- Passes a bolted joint through the plastic skin of a simulator's cockpit, so that the skin is never squeezed.
- Datum: the outer edge of an aluminium hoop inside the skin. The edge is 20 mm wide, with an M10 thread in its middle.
- An aluminium bracket plate, which carries the cockpit, lies 30 mm outside that edge.
- The M10 screw pulls the two together with about 28 kN.
- The skin is 4 mm ABS and lies between them; its holes can be cut to suit.
- Hoop and plate must stay joined electrically, for the protective earth.
- Needed: 72 a year.

The screw's force needs a solid path 30 mm long, so this is a thick-walled bush of exactly that length. An 11 mm hole passes the M10 screw.

The hoop's edge is narrower than the bush, which decides the diameter. At 24 mm, about 300 mm² inside the chamfer bears on the 20 mm edge, so 28 kN presses with some 94 MPa. 6061 stands that.

Aluminium also matches hoop and plate, and carries the earth. The bush is left bare, and the faces it meets are masked when anodised, so bare metal meets bare metal. It is turned from bar, drilled, parted off and faced to length, with 0.5 mm chamfers that help it into the skin.

The part in build123d (millimetres):

```python
"""Tub insert."""

from build123d import *

ABOVE = (Align.CENTER, Align.CENTER, Align.MIN)
CLEARANCE = {3: 3.4, 4: 4.5, 5: 5.5, 6: 6.6, 8: 9, 10: 11, 12: 13.5}
LEAD_IN = 0.5
SIDE_ROOT_X = 375
HOOP_HALF = 345
INSERT_D = 24

with BuildPart() as insert:
    Cylinder(INSERT_D / 2, SIDE_ROOT_X - HOOP_HALF, align=ABOVE)
    chamfer(insert.edges().filter_by(GeomType.CIRCLE), LEAD_IN)
    Hole(CLEARANCE[10] / 2)

result = insert.part
```
